- Holds one end of a balancing cylinder in a fork on a robot. Both ends of the cylinder use the same pin.
- The cylinder's eye has a roller bearing, bore 50 mm, inner ring 40 mm wide. Measure from the ring's outboard face.
- Outboard lug: from 10 to at least 65 mm outward, bore 60 mm.
- Inboard lug: begins at the ring's other face, 40 mm inward, with a blind bore Ø50 × 52 and an M16 thread, 34 mm deep, in its floor.
- The bearing's inner ring must be clamped and must not turn.
- Load 95 kN across the pin, rising and falling with each stroke.
- It can be fitted and removed only from the outboard side.
- Factory air; 800 a year.

Both lugs must carry the pin, yet it can enter from one side only. A stepped pin does this.

- The Ø50 part is 90 mm long: 40 in the bearing and 50 in the blind bore, 2 mm short of its floor.
- The Ø60 part is 58 mm long and stays inside the outboard lug. Its shoulder presses the inner ring against the inboard lug.
- A Ø17.5 hole right through takes an M16 screw, which pulls the pin in and clamps the ring.
- With the load spread over the ring's 40 mm, and the supports taken at the middle of the pin's length in each lug, bending is 1.85 kNm. That is 153 MPa in the bored Ø50 section. As the load varies with every stroke, 42CrMo4 gives margin against fatigue.
- The journals are 0.02 and 0.04 mm under size, so the pin slides in by hand.
- The outer end lies at least 7 mm inside the lug, and a plain hole alone would give a puller no thread. So that end has two M10 threads, 20 mm deep, on a 42 mm circle, by which the pin is drawn out once the screw is removed. They clear the screw's head by 4 mm and leave 4 mm of wall to the outside.

It is turned from bar, with a 1 mm chamfer at each end, and its outer end is drilled and tapped. The shoulder's rim has a 1 mm chamfer as well: it must find the Ø60 bore with 0.04 mm of play, and would catch there if it were sharp. That leaves the shoulder a flat 4 mm wide to press on the ring.

CAD program (CadQuery, mm):

```python
"""Pivot pin."""

import cadquery as cq

FIT = 0.04
LEAD = 1.0
METRIC = {3: (0.5, 3.4, 5.5, 2.5), 6: (1, 6.6, 10, 5), 8: (1.25, 9, 13, 6), 10: (1.5, 11, 16, 8), 12: (1.75, 13.5, 18, 10), 16: (2, 17.5, 24, 14), 20: (2.5, 22, 30, 17)}
PIN = (60, 50, 58, 90)
PULLER = (10, 20, 42)  # two threads in the outer end, to draw the pin out: size, length and circle

shoulder = (
    cq.Workplane("XY", origin=(0, 0, -PIN[2]))
    .circle((PIN[0] - FIT) / 2)
    .extrude(PIN[2])
    .edges("%CIRCLE")
    .chamfer(LEAD)  # chamfers the shoulder's rim, which must find its bore
)
shank = (
    cq.Workplane("XY")
    .circle((PIN[1] - 0.02) / 2)
    .extrude(PIN[3])
    .faces(">Z")
    .edges()
    .chamfer(LEAD)
)
piece = shoulder.union(shank).faces(">Z").workplane(origin=(0, 0, PIN[3])).hole(METRIC[16][1])

size, length, circle = PULLER
pitch = METRIC[size][0]
core, deep = (size - pitch) / 2, length + 3 * pitch
PULLER_PROFILE = [(0, 0), (size / 2, 0), (size / 2, length), (core, length), (core, deep), (0, deep + 0.6 * core)]  # tapped at the major diameter

for side in (-1, 1):
    puller = (
        cq.Workplane("XZ", origin=(side * circle / 2, 0, -PIN[2]))
        .polyline(PULLER_PROFILE)
        .close()
        .revolve(360, (0, 0, 0), (0, 1, 0))
    )
    piece = piece.cut(puller)

result = piece
```
